- One a machine, 100 a year.
- It bridges the gap in the middle of a crawler's front cross member, where the host machine's belly hangs low.
- At each end it meets an upright steel cap plate, 110 x 110, whose underside is 180 above the ground. The caps' facing sides are 244 apart.
- Room: the belly comes down to 250 above the ground; nothing may hang below 160.
- Bending in the upright plane: 2 kN m standing, taken as 4 over rubble. In plan: 1 kN m, reversing with each turn.
- Stands in mud and water.

Only 70 mm lie between the caps' underside and the belly, and the piece must bend both ways and resist twist. A closed section suits that, so I saw it from S355 hollow section, 110 wide, 60 high and 6 thick. It is as wide as the caps and, set flush with their underside, leaves 10 mm under the belly.

The section modulus is about 34,000 mm³ upright and 49,000 in plan. The two moments give 118 and 20 MPa, together about 140, well under S355's 355.

The length is 244, cut square for a weld all round each end. Only the top could take a fillet: the sides and the underside lie flush with the caps' edges, which leaves no ledge for one. So both ends are bevelled round the outside, 5 mm deep at 45°, and the groove is filled flush. The top is bevelled too, so that one weld runs on round all four corners. The inner 1 mm of the wall stays square and meets the caps, which keeps the length at 244. That leaves the weld 5 mm deep against the wall's 6, with section moduli of about 29,500 mm³ upright and 41,800 in plan. The same moments give 136 and 24 MPa there, together about 160, still under half of 355. Once both ends are welded shut the tube would trap hot air, and later water, so a 6 mm hole in the middle of its underside vents and drains it.

The model, in CadQuery:

```python
"""Notch tube. It lies along x about its middle; its underside, z = -30, sits 180 above the ground."""

import cadquery as cq

TUBE, LOW_TUBE, TUBE_WALL, TUBE_R = 110, 60, 6, 10
NOTCH_W = 244
BEVEL = 5  # at 45° round the outside of both ends: the groove for a flush weld
DRAIN = 6  # hole in the underside: vents the tube while it is welded, and lets water out

length = NOTCH_W
height = LOW_TUBE

bore = (
    cq.Workplane("XY")
    .box(length, TUBE - 2 * TUBE_WALL, height - 2 * TUBE_WALL)
    .edges("|X")
    .fillet(TUBE_R - TUBE_WALL)
)
drain = cq.Workplane("XY", origin=(0, 0, -height / 2)).circle(DRAIN / 2).extrude(TUBE_WALL)

result = (
    cq.Workplane("XY")
    .box(length, TUBE, height)
    .edges("|X")
    .fillet(TUBE_R)
    .faces("<X or >X")
    .edges()
    .chamfer(BEVEL)
    .cut(bore)
    .cut(drain)
)
```
